This piece joins two crossing joints of a robot's shoulder. Datum is where their axes cross; z is the second joint's axis, y points back to the first.

The first joint's hub turns the piece. Its flange face is at y = 57.5, 80 mm across, with a 70 mm spigot 12 mm long, six radial M4 threads 7 mm from the flange, one of them toward +x, and midway between it and the next toward +z a 2.5 mm pin standing out 5 mm at radius 37.5.

The second joint's module is 80 mm across and goes in from −z. Its shoulder seats at z = 54 round a 62 mm spigot, with eight M3 threads on 72 mm. Behind it, from z = −16 to −52, cables from the hub lie coiled. A cap closes that end by three radial M3 threads, 5 mm in. An arm bracket sweeps past at z = 61 and at 50 mm radius. It swings through −y, to 10° past the x axis at most, and its foot is 94 mm wide.

Either joint can put 61 N m through it. Indoor use, 200 a year.

Two crossing tubes with a cable way between them are slow to mill: the block would weigh 2.7 kg for a part under 0.5 kg. At 200 a year I have it investment cast in A356, with the neck's passage cored to 67 mm, and mill only where something seats.

The drum is 88 mm outside and 83 inside, a 2.5 mm wall with 1.5 mm of air round the module. Only a 6 mm lip at the front locates it, by a 62 mm bore and eight counterbored M3 holes. The drum ends at z = 60, 1 mm short of the bracket, and its radius of 44 leaves 6 mm under the sweep. The neck lies beside the swing: at the end of it the foot's corner passes 50 cos 10° − 47 sin 10° − 40 = 1.1 mm from the neck.

The neck is 80 mm outside, bored to 70 for the hub's spigot. Six countersunk M4 screws hold it: 61 / 0.035 / 6 = 290 N each when the first joint twists it. The second joint's 61 N m bends the neck instead, and asks up to 2 × 61 / 0.035 / 6 = 580 N of the outermost screws. The shanks have play in their 4.5 mm holes, so the heads' cones bear it, 6.7 mm wide on average and 2.2 deep: 580 / (6.7 × 2.2) = 39 MPa, which is little for A356. A 2.6 mm hole takes the clocking pin. Three countersunk M3 holes hold the cap.

The model, in CadQuery:

```python
"""Shoulder housing."""

import math
import cadquery as cq

SHOULDER_X = 227.5
CLEARANCE = {2: 2.4, 2.5: 2.9, 3: 3.4, 4: 4.5, 5: 5.5, 6: 6.6, 8: 9}
COUNTERBORE = {2: 4.4, 2.5: 5.2, 3: 6.2, 4: 7.6, 5: 9.5, 6: 11, 8: 14}
SINK = 0.1  # a countersunk head lies so far under the face


def polar(r, angle):
    return r * math.cos(math.radians(angle)), r * math.sin(math.radians(angle))


def countersink(body, places, m, depth):
    r = 1.12 * m + SINK  # ISO 10642 head
    for place in places:
        start = cq.Workplane(place).workplane(offset=0.3)
        body = body.copyWorkplane(start).cskHole(CLEARANCE[m], 2 * (r + 0.3), 90, depth + 0.3)
    return body


MODULE_D, MODULE_SPIGOT = 80, 62
LIP_FRONT, LIP_BACK, LIP_SEAT = -2, -8, 3.2  # the lip that a module is screwed to, and the depth of its counterbores

WALL_ROOM = 3
SHELL = 8
DRUM_FRONT, DRUM_REAR = 62, -52  # output face and rear face, from the middle of the neck
HUB_D, HUB_SPIGOT = 80, 70
HUB_FLANGE = 5
HUB_END = 17
RADIAL_Z = 12
RADIALS = 6
RADIAL_M = 4
CLOCK_D, CLOCK_H, CLOCK_ANGLE = 2.5, 5, 30  # the pin that clocks each link, and by how much it stands out
J1_FACE = 165
CAP_SCREW_Z = 5


def neck_screws(reach):
    places = []
    for k in range(RADIALS):
        x, z = polar(HUB_D / 2, 360 * k / RADIALS)
        places.append(cq.Plane(origin=(x, reach - RADIAL_Z, z), xDir=(0, 1, 0), normal=(x, 0, z)))
    return places


def cap_screws():
    places = []
    for angle in (30, 150, 270):
        x, y = polar((MODULE_D + SHELL) / 2, angle)
        places.append(cq.Plane(origin=(x, y, DRUM_REAR + CAP_SCREW_Z), xDir=(0, 0, 1), normal=(x, y, 0)))
    return places


def housing_outside(top):
    """Drum and neck as one solid."""
    neck = cq.Workplane("ZX").circle(HUB_D / 2).extrude(top)
    return (
        cq.Workplane("XY", origin=(0, 0, DRUM_REAR))
        .circle((MODULE_D + SHELL) / 2)
        .extrude(DRUM_FRONT + LIP_FRONT - DRUM_REAR)
        .union(neck)
    )


def neck_room(top):
    """The cored way through the neck."""
    return cq.Workplane("ZX").circle(HUB_SPIGOT / 2 - 1.5).extrude(top + 5)


def module_lip(body):
    """The seat for a module: its spigot's bore and eight counterbored holes."""
    front, back, r = DRUM_FRONT + LIP_FRONT, DRUM_FRONT + LIP_BACK, MODULE_SPIGOT / 2
    bore = (
        cq.Workplane("XZ")
        .polyline([(0, front), (r, front), (r, back + 0.5), (r + 0.5, back), (0, back)])
        .close()
        .revolve(360, (0, 0, 0), (0, 1, 0))
    )
    return (
        body.cut(bore)
        .copyWorkplane(cq.Workplane("XY", origin=(0, 0, front)))
        .polarArray((MODULE_D - 8) / 2, 22.5, 360, 8)
        .cboreHole(CLEARANCE[3], COUNTERBORE[3], LIP_SEAT, LIP_FRONT - LIP_BACK)
    )


def make_housing(reach):
    top = reach - HUB_FLANGE
    drum_room = (
        cq.Workplane("XY", origin=(0, 0, DRUM_REAR))
        .circle((MODULE_D + WALL_ROOM) / 2)
        .extrude(DRUM_FRONT + LIP_BACK - DRUM_REAR)
    )
    housing = housing_outside(top).cut(neck_room(top)).cut(drum_room)
    housing = module_lip(housing)

    r, end = HUB_SPIGOT / 2, reach - HUB_END - 0.5
    hub_seat = (
        cq.Workplane("XY")
        .polyline([(0, top), (r + 0.5, top), (r, top - 0.5), (r, end), (0, end)])
        .close()
        .revolve(360, (0, 0, 0), (0, 1, 0))
    )
    housing = housing.cut(hub_seat)
    housing = countersink(housing, neck_screws(reach), RADIAL_M, (HUB_D - HUB_SPIGOT) / 2 + 0.5)

    # the clocking pin, in the middle of the wall of the neck
    x, z = polar((HUB_D + HUB_SPIGOT) / 4, CLOCK_ANGLE)
    housing = housing.copyWorkplane(cq.Workplane("ZX", origin=(x, top, z))).hole(CLOCK_D + 0.1, CLOCK_H + 1)

    return countersink(housing, cap_screws(), 3, SHELL / 2)


result = make_housing(SHOULDER_X - J1_FACE)
```
